- Turns the drive of a small toy through a right angle and passes it on. It is driven at 3.5:1 and drives the next wheel at 3.2:1.
- Datum: this gear's axis, and the plane across it that holds the motor's axis (x = 0).
- Input: an 8-tooth pinion, module 0.5, tip diameter 5.3. It lies radially, from 5.6 to 10.6 mm off the gear's axis. The 2 mm motor shaft goes on to 4.1 mm.
- Output: a 32-tooth wheel, module 0.5, profile shift -0.2, 10.55 mm away, from x = -1.2 to 0.6.
- It turns on a fixed 2 mm steel pin, between faces at x = -4.3 and 0.8.
- Speed 2,570 rpm. The torque is 7.7 mN m if the motor stalls.
- Greased, indoors, and it should run quietly. 100,000 a year.

The two ratios fix the teeth: 28 on the crown, 10 on the pinion. Both are moulded in one piece of acetal, which runs on a steel pin with little grease and needs no bush.

The crown's teeth stand on a 1.3 mm disc, 16.2 mm across. They are straight-sided and taper from 0.9 mm to 0.24 mm over 1.15 mm of height, so they pull straight out of the mould. They end 0.2 mm short of the motor pinion's roots.

The small pinion stands on the same side, inside the ring of teeth. Its tip radius of 3.1 mm leaves 1 mm to the end of the motor shaft. A profile shift of +0.3 thickens its roots, which are rounded, and suits the 10.55 mm centre distance. At stall its teeth carry 7.7 / 2.5 = 3.1 N.

The bore is 2.12 mm, and the gear is 4.9 mm long, which leaves 0.2 mm of end play.

The model, in build123d:

```python
"""Crown gear. Drawn on z, which becomes x: the back of its disc, at z = 0, stands at x = -4.2."""

import math
from build123d import *

DRAFT = 1
PIVOT_PLAY = 0.12  # on steel pins that carry gears or keep the toy upright; the core pins of these bores are lapped to size
HIP = (5, 95)
CRANK_RISE = 18
CRANK = (HIP[0], HIP[1] + CRANK_RISE)
MODULE = 0.5
CROWN_TEETH = 28
PINION_TEETH = 10
WHEEL_TEETH = 32
PINION_SHIFT, WHEEL_SHIFT, ROOT_ROUND = 0.3, -0.2, 0.14
CENTRES = MODULE * ((PINION_TEETH + WHEEL_TEETH) / 2 + PINION_SHIFT + WHEEL_SHIFT)
THIRD, CROWN = (CRANK[0] - CENTRES, CRANK[1]), (CRANK[0], CRANK[1] + 11.5)
SECOND_BEARING = math.atan2(CROWN[1] - THIRD[1], CROWN[0] - THIRD[0]) + math.acos(math.dist(THIRD, CROWN) / (2 * CENTRES))
SECOND = (THIRD[0] + CENTRES * math.cos(SECOND_BEARING), THIRD[1] + CENTRES * math.sin(SECOND_BEARING))
GEAR_ENDS = {CROWN: (-4.2, 0.7), SECOND: (-1.2, 7.35), THIRD: (1.1, 7.35)}  # from x to x; the third gear has its wheel at the higher x, the others at the lower
GEAR_PIN_D = 2


def point(axis, u, v, w):
    """The point w along the axis; u and v are the other two coordinates in their usual order."""
    return Vector({"x": (w, u, v), "y": (u, w, v), "z": (u, v, w)}[axis])


def mirrored(half):
    """A symmetric outline from its right half."""
    return [*half, *((-p[0], *p[1:]) for p in reversed(half) if p[0])]


def outline(corners, axis, w, grow=0):
    """A closed outline through corners (u, v, radius), moved outward by grow."""
    spots = [Vector(c[0], c[1]) for c in corners]
    hand = math.copysign(1, sum(a.cross(b).Z for a, b in zip(spots, spots[1:] + spots[:1])))
    runs = []
    for before, here, after, corner in zip(spots[-1:] + spots, spots, spots[1:] + spots[:1], corners):
        a, b = (here - before).normalized(), (after - here).normalized()
        turn = math.atan2(a.cross(b).Z, a.dot(b))
        tip = here + Vector(a.Y + b.Y, -a.X - b.X) * (hand * grow / (1 + a.dot(b)))
        r = max(corner[2] + grow * hand * math.copysign(1, turn), 0.1) if len(corner) > 2 and corner[2] else 0
        back = r * math.tan(abs(turn) / 2)
        runs.append([tip - a * back, tip + (b - a).normalized() * r * (1 / math.cos(turn / 2) - 1), tip + b * back] if r else [tip])
    runs = [[point(axis, p.X, p.Y, w) for p in run] for run in runs]
    edges = []
    for run, following in zip(runs, runs[1:] + runs[:1]):
        edges += [Edge.make_three_point_arc(*run)] if len(run) > 1 else []
        edges.append(Edge.make_line(run[-1], following[0]))
    return Wire(edges)


def prism(corners, axis, start, end, draft=DRAFT, grow=0):
    """The outline drawn from start to end along the axis, narrowing by the draft (widening, if that is negative)."""
    foot = outline(corners, axis, start, grow)
    if not draft:
        return Solid.extrude(Face(foot), point(axis, 0, 0, end - start))
    return Solid.make_loft([foot, outline(corners, axis, end, grow - abs(end - start) * math.tan(math.radians(draft)))], ruled=True)


def post(axis, at, d, start, end, draft=0):
    """A round post or hole, d across at its start, narrowing by the draft."""
    way = point(axis, 0, 0, end - start)
    plane = Plane(point(axis, *at, start), point(axis, 1, 0, 0), way)
    if not draft:
        return Solid.make_cylinder(d / 2, way.length, plane)
    return Solid.make_cone(d / 2, d / 2 - way.length * math.tan(math.radians(draft)), way.length, plane)


def teeth(count, shift=0.0, addendum=1, backlash=0.06):
    """The face of an involute gear, 20 degrees, with round roots and one tooth on +x."""
    pitch, pressure = MODULE * count / 2, math.radians(20)
    base, root, tip = pitch * math.cos(pressure), pitch + MODULE * (shift - 1.25), pitch + MODULE * (shift + addendum)
    involute = lambda a: math.tan(a) - a
    half = lambda r: (MODULE * (math.pi / 2 + 2 * shift * math.tan(pressure)) - backlash) / (2 * pitch) + involute(pressure) - involute(math.acos(min(base / r, 1)))
    foot = root + ROOT_ROUND
    low, step = max(base, foot), 2 * math.pi / count
    runs = []
    for k in range(count):
        polar = lambda r, a: Vector(r * math.cos(k * step + a), r * math.sin(k * step + a))
        runs += [[polar(r, way * half(r)) for r in (low, (low + tip) / 2, tip)[::-way]] for way in (-1, 1)]
        runs.append([polar(foot, half(foot)), polar(root, step / 2), polar(foot, step - half(foot))])
    edges = []
    for run, following in zip(runs, runs[1:] + runs[:1]):
        edges.append(Edge.make_three_point_arc(*run))
        edges += [Edge.make_line(run[-1], following[0])] if run[-1] != following[0] else []
    return Face(Wire(edges))


disc, inner, outer = 1.3, MODULE * CROWN_TEETH / 2 - 0.2, MODULE * CROWN_TEETH / 2 + 1.1
tooth = prism(mirrored([(0.5, disc - 0.2), (0.12, disc + 1.15)]), "x", inner, outer - 0.05, 0)
with BuildPart() as gear:
    add(post("z", (0, 0), 2 * outer, 0, disc))
    with PolarLocations(0, CROWN_TEETH):
        add(tooth)
    extrude(teeth(PINION_TEETH, PINION_SHIFT, 0.95), GEAR_ENDS[CROWN][1] - GEAR_ENDS[CROWN][0])
    Hole((GEAR_PIN_D + PIVOT_PLAY) / 2)

result = gear.part
```
